We need a door for the battery bay in the belly of a small camera drone, opened with a fingernail for every charge and never with a tool.

Measure from the belly's outer face and from the opening's front end wall. The opening is 80.5 mm long and 19.8 wide, with a ledge 1.1 mm deep for a flush door. Behind the ledge the front wall has a slot 6.4 mm wide. The rear wall has two slots, each from 4.2 to 6.6 mm off the middle line. All are 1.6 mm deep, and their sills lie 1.1 mm above the outer face. A nail recess 6.4 mm wide lies beyond the rear wall.

The cell rests on the door from 15.5 to 75.5 mm. It weighs 14 g, warms up in flight and needs air. The bay is 9.4 mm deep from the outer face. Just off both ends of the cell, ribs 1 mm thick stand out from the bay's side walls. They leave 13.7 mm free between them and end 1.4 mm above the outer face. Quantity: 200,000 a year.

A door that opens at every charge needs a spring, and moulding it in one with the door saves a piece. ABS bends far enough for that.

The plate is 80.2 × 19.5 × 1.1 mm, which leaves 0.15 mm all round. A tongue 6 mm wide reaches 1.3 mm past the front edge into its slot, and the door swings shut about it.

At the rear only 5 mm is left behind the cell, too short for a flat spring arm. So the latch stands up as a hairpin: 12 mm wide, 9 mm high, with legs 1.1 mm thick and 1.3 mm apart. Two barbs catch 0.7 mm over the sills. They lead in on a slope and lie flat on the sills, so the cell's weight cannot cam them out. The gap between the legs is wider than the barbs' 0.7 mm of travel. A lip between the barbs takes the fingernail.

Twenty slots of 7 × 1.6 mm lie under the cell for air.

The model, in FreeCAD:

```python
"""Battery door. z = 0 is its outer face and y = 0 its front edge, 0.15 behind the opening's front end wall."""

import math
import FreeCAD as App
import Part
from FreeCAD import Vector

WALL = 1.1
THIN = 1.0
SHUT_OFF = 3
REBATE_X = 9.9
DOOR_T = 1.1
DOOR_PLAY = 0.15
BATTERY_BAY = (-21, 59.5)
TONGUE_W, TONGUE_L, LATCH_W, LATCH_TOP, LATCH_GAP, NAIL_GAP = 6, 1.3, 12, 9, 1.3, 0.9
BARB, BARB_X, LIP = 0.7, (4.4, 6.4), (5.6, 0.7)  # a barb on each side of the latch, and a lip between them
VENT, VENT_PITCH, VENT_ROWS = (1.6, 7), (4, 11), 5
SILL = WALL + DOOR_PLAY  # of a door's tongue and barb, over its outer face
FAR = 100  # reach of a cutting tool


def tan(degrees):
    return math.tan(math.radians(degrees))


def prism(points, direction):
    """A closed polygon, extruded."""
    return Part.Face(Part.makePolygon(points + points[:1])).extrude(direction)


def door_length(ends):
    return abs(ends[1] - ends[0]) - 2 * DOOR_PLAY


def latch_middle(length):
    return length + DOOR_PLAY - NAIL_GAP - WALL - LATCH_GAP / 2 - 0.1


def arch(y, bend, r):
    """A round-topped block across the latch, with its legs splayed by 0.1 at the door."""
    x = -LATCH_W
    arc = Part.Arc(Vector(x, y + r, bend), Vector(x, y, bend + r), Vector(x, y - r, bend)).toShape()
    legs = Part.makePolygon([Vector(x, v, z) for v, z in (
        (y - r, bend), (y - r - 0.1, DOOR_T), (y - r - 0.1, 0),
        (y + r + 0.1, 0), (y + r + 0.1, DOOR_T), (y + r, bend))])
    return Part.Face(Part.Wire([arc] + legs.Edges)).extrude(Vector(2 * LATCH_W, 0, 0))


def latch(length):
    """A hairpin spring. Its barbs lead in at 30 degrees and lie flat on their sills; a fingernail pushes the free leg back and lifts it by its lip."""
    y, bend, tip = latch_middle(length), LATCH_TOP - WALL - LATCH_GAP / 2, length + DOOR_PLAY + BARB
    hairpin = arch(y, bend, LATCH_GAP / 2 + WALL).cut(arch(y, bend, LATCH_GAP / 2))
    leg = y + LATCH_GAP / 2 + WALL / 2
    barbs = []
    for side in (1, -1):
        profile = [Vector(side * BARB_X[0], v, z) for v, z in (
            (leg, SILL), (tip, SILL), (tip, SILL + 0.5), (leg, SILL + 0.5 + (tip - leg) / tan(30)))]
        barbs.append(prism(profile, Vector(side * LATCH_W, 0, 0)))
    lip = Part.makeBox(LIP[0], length + DOOR_PLAY - NAIL_GAP + LIP[1] - leg, DOOR_T, Vector(-LIP[0] / 2, leg, 0))
    hairpin = hairpin.multiFuse(barbs + [lip]).removeSplitter()
    foot = LATCH_W / 2 + (LATCH_TOP - DOOR_T) * tan(SHUT_OFF)
    outline = [Vector(x, -FAR, z) for x, z in (
        (foot, -1), (foot, DOOR_T), (LATCH_W / 2, LATCH_TOP), (1, LATCH_TOP + 1),
        (-1, LATCH_TOP + 1), (-LATCH_W / 2, LATCH_TOP), (-foot, DOOR_T), (-foot, -1))]
    return hairpin.common(prism(outline, Vector(0, 2 * FAR, 0)))


def vent(x, y):
    """A cutter for a slot along y, centred on x, y."""
    r, s = VENT[0] / 2, (VENT[1] - VENT[0]) / 2
    a, b = Vector(x + r, y + s, -1), Vector(x - r, y + s, -1)
    c, d = Vector(x - r, y - s, -1), Vector(x + r, y - s, -1)
    wire = Part.Wire([
        Part.Arc(a, Vector(x, y + s + r, -1), b).toShape(),
        Part.LineSegment(b, c).toShape(),
        Part.Arc(c, Vector(x, y - s - r, -1), d).toShape(),
        Part.LineSegment(d, a).toShape(),
    ])
    return Part.Face(wire).extrude(Vector(0, 0, DOOR_T + 2))


ends = BATTERY_BAY
vents = True

length = door_length(ends)
width = 2 * (REBATE_X - DOOR_PLAY)
lid = Part.makeBox(width, length, DOOR_T, Vector(-width / 2, 0, 0))
lid = lid.makeFillet(0.5, [e for e in lid.Edges if e.BoundBox.ZLength > DOOR_T / 2])
if vents:
    lid = lid.cut([vent((i - 1.5) * VENT_PITCH[0], length / 2 + (j - (VENT_ROWS - 1) / 2) * VENT_PITCH[1])
                   for i in range(4) for j in range(VENT_ROWS)])
# Notch that frees the latch's outer leg
notch_y = latch_middle(length) - LATCH_GAP / 2 - 0.1
lid = lid.cut(Part.makeBox(LATCH_W + 3, 10, DOOR_T + 2, Vector(-(LATCH_W + 3) / 2, notch_y, -1)))

tongue = prism([Vector(-TONGUE_W / 2, y, z) for y, z in (
    (1.6, DOOR_T), (1.2, SILL + THIN), (-TONGUE_L + 0.3, SILL + THIN), (-TONGUE_L, SILL + 0.5),
    (-TONGUE_L, SILL), (0, SILL), (0, DOOR_T))], Vector(TONGUE_W, 0, 0))
lid = lid.fuse(tongue).removeSplitter()
lid = lid.fuse(latch(length)).removeSplitter()

result = lid
Part.show(result)
```
